- Purpose: insulate the open side of a 785 V element from the earthed metal cover 3.7 mm away from it.
- Datum: middle of the case's mouth, in the plane of the cover's inner face.
- Trough: an insulating trough surrounds the element's other sides. Its rim stands 0.5 mm above the datum plane. The outer faces of its sides are 38.9 mm apart. It runs from 63.5 mm on the lead side to 65.9 mm at the far end.
- Case: five ribs leave 42.8 mm between their tips; the far end wall is 65.9 mm from the middle.
- Fitting: laid by hand into 1 mm of wet silicone, just before the cover goes on.
- Steady heat: about 140 °C.
- Yearly need: 20,000.

The gap between cover and trough rim is only 0.5 mm, so the part must be thin and still insulate when hot. Mica sheet of 0.4 mm does both and leaves 0.1 mm under the rim for silicone to close the seam.

It is a flat rectangle of 129 x 42 mm, cut on a steel-rule die, with corners of 1 mm radius. The width overlaps the trough's sides by about 1.6 mm each and passes between the ribs with 0.4 mm to spare on each side.

Along its length it starts level with the trough's open end and stops 0.4 mm short of the far wall. It therefore sits 1 mm off the middle of the case. It needs no holes or folds, because the silicone holds it and the cover backs it.

The model, in CadQuery:

```python
"""Liner lid."""

import cadquery as cq

MICA_T = 0.4
LID_L, LID_W, LID_R = 129, 42, 1


def make_liner_lid():
    return (
        cq.Workplane("XY")
        .rect(LID_L, LID_W)
        .extrude(MICA_T)
        .edges("|Z")
        .fillet(LID_R)
    )


result = make_liner_lid()
```
